A conveyor drum turns on two fixed shafts, and this one, at the gear end, carries 25 kN of belt load and may have to hold the whole reaction torque of 1,420 N m; gear forces can add 0.4 kN m of bending. Measured outward from the inner face of its 60 x 130 x 31 ball bearing, it is held in a gear housing's 55 mm bore from -119 to -20 mm, with a keyway for a 16 x 10 x 63 key on the side of one of the fork's prongs, and in a bracket's fork, 45 mm across and 48 mm wide, centred at 96 mm. A 60 x 70 x 30 seal sleeve follows the bearing and must come off outward and keep oil in, the drive is lowered into the drum hanging from this shaft, and 600 are needed a year.

Bending decides the thickness. The belt's load acts 80.5 mm from the bracket's middle, so it bends the shaft with 25 kN x 80.5 mm = 2.0 kN m as far as the gear housing. The relief at the housing's face leaves 54.4 mm of diameter. With the gears' 0.4 kN m that gives about 150 MPa, and about 170 combined with the full torque. C45 yields above 300.

The 55 mm seat is pressed in with 0.05 mm of interference and keyed. A 76 mm collar, 20 mm long, stands between housing and bearing and gives each a shoulder.

The load always comes from the same side of the standing inner ring, so the 60 mm seat can be a sliding fit and bearing and sleeve pull off. An O-ring groove under the sleeve stops oil, and a circlip groove holds the stack. Two flats, 45 mm apart and 50 long, pass the torque to the fork. An M12 thread in the outer end takes an eye bolt.

It is turned from bar, and the seats are ground between centres.

The part in CadQuery (millimetres):

```python
"""Stub shaft. z runs outward from the bearing's shoulder.

Names that end in _X are distances from the drum's middle, some with a minus, which the program turns round.
"""

from math import radians, tan
import cadquery as cq

PRESS = 0.05
EDGE = 1
MAIN_SLIDE = 0.02
UNDERCUT = (0.8, 0.3, 2.5, 15)  # DIN 509 E at ground shoulders: radius, depth, width, ramp
CENTRE_D = 6.7  # 60 degree centre holes
PULLER_THREAD, PULLER_CENTRE_D = (12, 28), 18  # DIN 332 D M12, by which each gear shaft is drawn, and the drive hangs from its stub shaft
PITCH = {5: 0.8, 6: 1, 8: 1.25, 10: 1.5, 12: 1.75, 16: 2}  # ISO 261 coarse
MAIN_BEARING = (60, 130, 31)  # 6312-2RS
SHAFT_CLIP = {40: (1.75, 37.5, 1.85, 6, 4.4, 2.5, 5.6), 50: (2, 47, 2.15, 6.9, 5.1, 2.5, 6.3), 60: (2, 57, 2.15, 7.4, 5.8, 2.5, 6.3)}
KEY = {35: (10, 8, 40, 5, 3.3), 40: (12, 8, 63, 5, 3.3), 55: (16, 10, 63, 6, 4.3)}
KEY_CORNER = 0.3  # radius at the floor of seat and keyway
MAIN_BEARING_X = 318
SLEEVE_X, SLEEVE_L = MAIN_BEARING_X + MAIN_BEARING[2], 30  # the seals' sleeve slides on ahead of the circlip, and comes off with the end housing
SLEEVE_O_RING, SLEEVE_O_RING_X = (55, 3, 4), 369  # it seals the sleeve and keeps it from turning
GEAR_HUB_X = -298
SHAFT_D, COLLAR_D, FLATS, FLATS_X = MAIN_BEARING[0], 76, 45, (389, 439)
MAIN_SEAT_D = SHAFT_D - MAIN_SLIDE
STUB_SEAT_D, STUB_TIP_X, STUB_KEY_X, STUB_KEY_ANGLE = 55, -197, -260, 270


def groove(d, floor_d, z0, z1):
    """The corners of a square groove, for an outline that runs from z0 to z1."""
    return (d / 2, z0), (floor_d / 2, z0), (floor_d / 2, z1), (d / 2, z1)


def shaft_clip_groove(d, z):
    """DIN 471 groove that starts at z."""
    _, floor_d, width, *_ = SHAFT_CLIP[round(d)]
    return groove(d, floor_d, z, z + width)


def undercut(d, z, side):
    """The corners, in rising z, of the relief between a shoulder at z and the ground seat on that side of it."""
    _, depth, width, ramp = UNDERCUT
    return [(d / 2 - depth, z), (d / 2 - depth, z + side * (width - depth / tan(radians(ramp)))), (d / 2, z + side * width)][::side]


def centre_hole(z, side, d=CENTRE_D):
    """The corners, in the order of the outline, of the centre hole in a shaft that lies on that side of z."""
    return [(0, z + side * d / 2 / tan(radians(30))), (d / 2, z)][::side]


def tapped(d, depth):
    """A blind thread from z = 0 downward, drilled three pitches deeper."""
    core_d, core_depth = round(d - PITCH[d] + 0.01, 1), depth + 3 * PITCH[d]
    return (
        cq.Workplane("XZ")
        .polyline([(0, 0), (d / 2, 0), (d / 2, -depth), (core_d / 2, -depth),
                   (core_d / 2, -core_depth), (0, -core_depth - 0.3 * core_d)])
        .close()
        .revolve(360, (0, 0, 0), (0, 1, 0))
    )


def key_seat(d, z):
    """The seat of a parallel key on a shaft of diameter d, at angle 0."""
    width, height, length, depth, _ = KEY[d]
    return (
        cq.Workplane("YZ", origin=(d / 2 - depth, 0, z))
        .slot2D(length, width, 90)
        .extrude(height)
        .faces("<X").edges().fillet(KEY_CORNER)
    )


def o_ring_groove(d, size, z):
    return groove(d, size[0], z - size[2] / 2, z + size[2] / 2)


def shaft_flats():
    y = (FLATS + SHAFT_D) / 2
    return (
        cq.Workplane("XY", origin=(0, 0, FLATS_X[0] - MAIN_BEARING_X))
        .pushPoints([(0, y), (0, -y)])
        .box(SHAFT_D, SHAFT_D, FLATS_X[1] - FLATS_X[0], centered=(True, True, False))
    )


def stub_shaft_blank():
    d, tip, hub, end = STUB_SEAT_D + PRESS, -STUB_TIP_X, -GEAR_HUB_X, FLATS_X[1]
    corners = [
        *centre_hole(tip, 1),
        (d / 2 - EDGE, tip),
        (d / 2, tip + 3),
        *undercut(d, hub, -1),
        (COLLAR_D / 2 - EDGE, hub),
        (COLLAR_D / 2, hub + EDGE),
        (COLLAR_D / 2, MAIN_BEARING_X - EDGE),
        (COLLAR_D / 2 - EDGE, MAIN_BEARING_X),
        *undercut(MAIN_SEAT_D, MAIN_BEARING_X, 1),
        *o_ring_groove(MAIN_SEAT_D, SLEEVE_O_RING, SLEEVE_O_RING_X),
        *shaft_clip_groove(MAIN_SEAT_D, SLEEVE_X + SLEEVE_L),
        (MAIN_SEAT_D / 2, end - 2),
        (MAIN_SEAT_D / 2 - 2, end),
        *centre_hole(end, -1, PULLER_CENTRE_D),
    ]
    # the inner corners of the collar's two shoulders
    r = SHAFT_D / 2
    shoulders = cq.selectors.BoxSelector((-r, -r, hub - MAIN_BEARING_X - 0.1), (r, r, 0.1), boundingbox=True)
    return (
        cq.Workplane("XZ", origin=(0, 0, -MAIN_BEARING_X))
        .polyline(corners)
        .close()
        .revolve(360, (0, 0, 0), (0, 1, 0))
        .edges(shoulders).fillet(UNDERCUT[0])
    )


flats = shaft_flats()
seat = key_seat(STUB_SEAT_D, -STUB_KEY_X - MAIN_BEARING_X).rotate((0, 0, 0), (0, 0, 1), -STUB_KEY_ANGLE)
thread = tapped(*PULLER_THREAD).translate((0, 0, FLATS_X[1] - MAIN_BEARING_X))

result = stub_shaft_blank().cut(flats).cut(seat).cut(thread)
```
